A machine base has three upright frames. In each, two horizontal members join a front and a rear leg, 930 mm apart between their faces. The legs are 60 mm square steel, and the members may not stand proud of them, because flush panels fit into the outer frames. The upper member also carries a support pad at mid-length, under a heavy steel table; allow 2 kN there, standing still. The room is dry and the base is painted as a whole. Make 120 a year, all alike.

A 2 kN load in the middle of 930 mm gives at most 2,000 x 930 / 4 = 465 N m, if the ends are taken as hinged. Square tube of 60 x 3 mm fills the leg's width and has a section modulus of 12,200 mm³, so the stress is 38 MPa, low for S235. It sags 0.44 mm with hinged ends and about a quarter of that with rigid ones. The pads can be faced after welding.

I saw the tube square to 930 mm and weld it all round to the legs. That closes both ends, so a 6.6 mm hole at mid-length in one wall lets the hot gas out. I weld the tube in with the hole facing down, because on top of the upper member the pad would cover it. That wall is the stretched one, but three times 40 MPa at the hole's edge stays well below yield. With no other feature, one saw stop and one drilling make all six.

The part in build123d (millimetres):

```python
"""Cross tube, drawn upright about its middle. In the base it lies level, and its +Y side, with the vent, faces down."""

from build123d import *

UP, DOWN, LEFT, RIGHT, FRONT, BACK = (Vector(v) for v in ((0, 0, 1), (0, 0, -1), (-1, 0, 0), (1, 0, 0), (0, -1, 0), (0, 1, 0)))


def span(middle, size):
    return middle - size / 2, middle + size / 2


CLEARANCE = {3: 3.4, 4: 4.5, 5: 5.5, 6: 6.6, 8: 9, 10: 11, 16: 17.5}
LEAD_IN = 0.5
DEPTH = 1050
TUBE, TUBE_WALL = 60, 3
BAY_D = DEPTH - 2 * TUBE


def frame(point, z=UP, x=None):
    """A place at the point, with its z and x along the given ways."""
    return Location(Plane(origin=Vector(point), z_dir=z, x_dir=x or (BACK if abs(z.X) > 0.9 else RIGHT)))


CUT = Mode.SUBTRACT
ON_Z = (Align.CENTER, Align.CENTER, Align.MIN)


def bore(d, points, way, depth, lead_in=False, mode=CUT):
    with Locations(*[frame(p, way) for p in points]):
        Cylinder(d / 2, depth, align=ON_Z, mode=mode)
        if lead_in:
            Cone(d / 2 + LEAD_IN, d / 2, LEAD_IN, align=ON_Z, mode=mode)


def box_tube(size, wall, z0, z1, vent):
    with BuildPart() as tube:
        with BuildSketch(Plane.XY.offset(z0)):
            RectangleRounded(size, size, wall)
            Rectangle(size - 2 * wall, size - 2 * wall, mode=CUT)
        extrude(amount=z1 - z0)
        if vent:
            bore(CLEARANCE[6], [vent * (size / 2) + UP * (z0 + z1) / 2], -vent, wall)  # lets the welding gas out
    return tube.part


result = box_tube(TUBE, TUBE_WALL, *span(0, BAY_D), BACK)
```
